Between the birds on a roasting spit sit double forks, which the cook slides along by hand and which must then stay where they are put. This is the fork's hub. The spit is a 12.7 mm square bar with 0.8 mm corner radii, and the hub must turn with it. Two 4 mm stainless wires, one on each of two opposite sides, are welded along the hub with their centres 9.15 mm from the bar's axis. Each fork bears up to 26 N from the birds. Hubs are washed daily, hot and greasy in use, and may not have loose parts. With 40 in an oven, 6,000 are needed a year.

A screw would be one more thing to clean and lose, so the hub itself is the spring. It is a square sleeve bent from 0.8 mm 304 strip, 25.4 mm long and open along one side by a 4 mm slit. The CNC bender folds three corners and starts the fourth. The sleeve would then close on the punch, so a small press finishes that corner round a mandrel, which slides out endways. At 6,000 a year, one bent piece with no machining is also quick to make.

The two jaws lean toward each other. Inside they are 13.1 mm apart at the closed side and 12.3 mm at the slit, 0.4 mm less than the bar. Pushing the hub on springs them apart, and their grip holds it in place. The other way the sleeve is 13.0 mm wide, which leaves 0.3 mm so that it slides.

The square form carries the turning load, so friction only has to stop sliding. The wires lie on the outside of the jaws, and the slit stays free to open.

CAD program (CadQuery, mm):

```python
"""Fork hub."""

import cadquery as cq

BAR = 12.7
STRIP = 0.8
HUB = BAR + 2 * STRIP
HUB_L = 25.4
HUB_PINCH = 0.2
Z = cq.Vector(0, 0, 1)


def folded(points, t, r, length):
    """Bent sheet of inside radius r, centred on XY: the points run counterclockwise along the outer face, and the metal lies on their left."""
    p = [cq.Vector(*q) for q in points]
    left = [Z.cross(b - a).normalized() for a, b in zip(p, p[1:])]
    back = [q + (a + b) * (t / (1 + a.dot(b))) for q, a, b in zip(p, left[:1] + left, left + left[-1:])]
    body = (
        cq.Workplane("XY")
        .workplane(offset=-length / 2)
        .polyline([(q.x, q.y) for q in p + back[::-1]])
        .close()
        .extrude(length)
    )
    for corners, radius in ((back[1:-1], r), (p[1:-1], r + t)):
        for q in corners:
            body = body.edges("|Z").edges(cq.selectors.NearestToPointSelector((q.x, q.y, 0))).fillet(radius)
    return body


def hub_path():
    """A sleeve that is slit along its +X side; its jaws close in toward the slit and pinch the bar."""
    half = HUB / 2
    side, root, tip = half + 0.15, half + HUB_PINCH, half - HUB_PINCH
    return [(side, 2), (side, tip), (-side, root), (-side, -root), (side, -tip), (side, -2)]


result = folded(hub_path(), STRIP, STRIP, HUB_L)
```
